Background: a hydraulic cylinder closes the jaws of a rail clamp by pushing on a pair of arms on each jaw. This is one arm of the pair.

From the hinge axis, x outward and z up:
- The cylinder's pin, 20 mm, lies at x = 245, z = 108.
- The arm is welded to a deck 30 mm thick with its top at z = -46. The deck's outer edge has a seat at x = 144.
- The two arms' inner faces are 66 mm apart, and they must not exceed 90 mm over the outside.
- A cross plate 150 mm long is welded along the lower outer edge, which must be straight there.
- Nothing may reach beyond x = 300.

Each arm takes 9.8 kN at the pin, outward, up to 6° below the deck's plane. The pin holes of a pair must line up after welding. 240 are needed yearly.

The force acts about 0.16 m above the deck joint, so each arm bends with 1.6 kN·m there. In 12 mm plate the arm is 94 mm wide across its narrowest part near the root. That gives 1.6 × 10⁶ / (12 × 94² / 6) = 91 MPa, or just under 100 with the direct pull. S355 carries this easily, and two 12 mm arms at 66 mm spacing come to the 90 mm allowed.

The arm is profile cut from plate. Its foot lies on the deck from x = 64 to 144, then drops over the edge to the underside. This hook places the arm for welding and gives a second weld on the edge.

Round the pin the plate is a 38 mm radius, which leaves 28 mm of steel beside the hole. Corners at knee and neck are blended with 15 mm. The hole is cut small and reamed to 20 mm with its partner once the jaw is welded.

CAD program (CadQuery, mm):

```python
"""Lever arm, drawn flat from the hinge axis: x outward, y up (the brief's z), z through the plate."""

from math import sqrt
import cadquery as cq

PLATE = 12
DECK_T = 30
EDGE = 0.5
ARM_NOTCH = 4
DECK_TOP = -46
DECK_W = 148
DECK_UNDER = DECK_TOP - DECK_T
PIN_X, PIN_Z = 245, 108
ARM_R = 38
ARM_ROOT = 64
ARM_NECK_Z = 110
ARM_KNEE_Z = 47
ARM_HEEL = 164
ARM_BLEND_R = 15
PIN_D = 20


knee = (PIN_X + ARM_R, ARM_KNEE_Z)
neck = (PIN_X - sqrt(ARM_R**2 - (ARM_NECK_Z - PIN_Z) ** 2), ARM_NECK_Z)

outline = (
    cq.Workplane("XY")
    .moveTo(ARM_ROOT, DECK_TOP)
    .lineTo(DECK_W - ARM_NOTCH, DECK_TOP)
    .lineTo(DECK_W - ARM_NOTCH, DECK_UNDER)
    .lineTo(ARM_HEEL, DECK_UNDER)
    .lineTo(*knee)
    .lineTo(PIN_X + ARM_R, PIN_Z)
    .threePointArc((PIN_X, PIN_Z + ARM_R), neck)
    .close()
)

plate = (
    outline.extrude(PLATE)
    .edges(
        cq.selectors.NearestToPointSelector((*knee, PLATE / 2))
        + cq.selectors.NearestToPointSelector((*neck, PLATE / 2))
    )
    .fillet(ARM_BLEND_R)
    .faces(">Z")
    .workplane(origin=(PIN_X, PIN_Z, PLATE))
    .hole(PIN_D)
)

# the pin hole has the smallest radius on the plate
plate = plate.edges(cq.selectors.RadiusNthSelector(0)).chamfer(EDGE)

result = plate
```
